Line and neutral each need one of these contacts in a 250 V cable plug, so 1,000,000 are made a year. Sizes in mm from the front face of the plastic carrier that holds it, on the pin's own axis.
- In front it meets an outlet's spring contacts: blade 2 thick, 4 wide, 12 long.
- The carrier is 3 thick. Its slot is 1.96x3.96, with a pocket 5.7 high and 1.6 deep in the front face. The pin goes in from the front.
- Behind, it joins a brass plate 1.2 thick for good, metal to metal. The plate's underside lies 0.2 below the axis, and its 2.1 square hole is centred 5.3 behind the face. Its front edge bears on the carrier's back.
- It carries 10 A without a break and bears 50 N in either direction.

I keep everything in one flat outline, so that a single stroke blanks it from 2 mm brass strip. Tumbling then rounds the blade's edges by 0.3, and nickel plating follows.

The head's ears stand out 0.8 and fill the carrier's pocket. After their corner radii, the upper ear bears on 2 x 0.5 mm² and the lower, whose edges are rounded like the blade's, on 1.4 x 0.5 mm². Together that is 1.7 mm² for the 50 N push, at 29 MPa on the plastic.

Behind the carrier the tail is only 1.8 mm high, to let the plate lie on it. That is the narrowest section in the current's path: 3.6 mm², or 2.8 A/mm². A 2 mm square tang stands 2.1 up from this ledge and ends 0.1 below the blade's top edge, so it still passes through the slot. It is upset in the plate's hole to a head 2.8 square and 0.4 high, which locks the pin against pull.

The tip tapers from 4 to 2 mm over its last 3, to lead it into the outlet's slot. The springs grip the blade's flat sides, and there the 0.3 rounding leads it in.

The model, in FreeCAD:

```python
"""Power pin."""

import math

import FreeCAD as App
import Part
from FreeCAD import Vector

PLAY = 0.1
PIN_T = 2
PIN_W = 4
POWER_L = 12
TIP_L, TIP_W, TIP_R, TIP_BLEND, PIN_EDGE_R = 3, 2, 0.8, 6, 0.3  # the tip tapers in its width; tumbling rounds the blade's edges
HEAD_L = 1.6
EAR = 0.8
EAR_R = 0.3
NECK_L = 2.7
TAIL_L = 7.5
TANG_AT, TANG_H = 5.3, 2.1
RIVET_W, RIVET_HEAD_W, RIVET_HEAD_H = PIN_T + PLAY, 2.8, 0.4  # the tang as it is upset
LEDGE = PIN_W / 2 - PLAY - TANG_H  # where the terminal lies on a power pin, just below its axis
TERMINAL_T = 1.2


def rounded(outline, x):
    """The face within corners (y, z, radius), at x."""
    points = [Vector(x, y, z) for y, z, _ in outline]
    corners = []
    for i, (_, _, r) in enumerate(outline):
        p = points[i]
        if not r:
            corners.append((p, None, p))
            continue
        back = (points[i - 1] - p).normalize()
        ahead = (points[(i + 1) % len(points)] - p).normalize()
        half = back.getAngle(ahead) / 2
        reach = r / math.tan(half)
        middle = p + (back + ahead).normalize() * (r / math.sin(half) - r)
        corners.append((p + back * reach, middle, p + ahead * reach))
    edges = []
    for i, (start, middle, end) in enumerate(corners):
        if middle is not None:
            edges.append(Part.Arc(start, middle, end).toShape())
        edges.append(Part.LineSegment(end, corners[(i + 1) % len(corners)][0]).toShape())
    return Part.Face(Part.Wire(edges))


def pin_outline(length, rise):
    """The pin without its tang, as (y, z, corner radius), from the tip along the ledge's side and back."""
    w, top, ledge = PIN_W / 2, PIN_W / 2 + rise, LEDGE + rise
    blade = [(length, TIP_W / 2, TIP_R), (length - TIP_L, w, TIP_BLEND), (0, w, 0)]
    head = [(0, top + EAR, EAR_R), (-HEAD_L, top + EAR, EAR_R), (-HEAD_L, top, 0), (-NECK_L, top, EAR_R), (-NECK_L, ledge, EAR_R)]
    tail = [(-TAIL_L, ledge, EAR_R)]
    under = [(-TAIL_L, -w, TIP_R), (-HEAD_L, -w, 0), (-HEAD_L, -w - EAR, EAR_R), (0, -w - EAR, EAR_R)]
    return blade + head + tail + under + [(y, -z, r) for y, z, r in blade[::-1]]


def pin_blank(length, rise):
    """Its origin is where its axis meets the carrier's face."""
    blank = rounded(pin_outline(length, rise), -PIN_T / 2).extrude(Vector(PIN_T, 0, 0))
    # the blade's edges and the lower ear's front edges, from which the fillet runs on around the ear
    edges = []
    for e in blank.Edges:
        c = e.CenterOfMass
        if abs(c.x) > PIN_T / 2 - 0.01 and c.y > -0.01 and c.z < PIN_W / 2 + 0.01:
            edges.append(e)
    return blank.makeFillet(PIN_EDGE_R, edges)


length = POWER_L
rise = 0

ledge = LEDGE + rise
shank = Part.makeBox(RIVET_W, RIVET_W, TERMINAL_T, Vector(-RIVET_W / 2, -TANG_AT - RIVET_W / 2, ledge))
rivet_head = Part.makeBox(
    RIVET_HEAD_W,
    RIVET_HEAD_W,
    RIVET_HEAD_H,
    Vector(-RIVET_HEAD_W / 2, -TANG_AT - RIVET_HEAD_W / 2, ledge + TERMINAL_T),
)
rivet_head = rivet_head.makeFillet(EAR_R, [e for e in rivet_head.Edges if e.BoundBox.ZLength > RIVET_HEAD_H / 2])

result = pin_blank(length, rise).fuse(shank).fuse(rivet_head).removeSplitter()
Part.show(result)
```
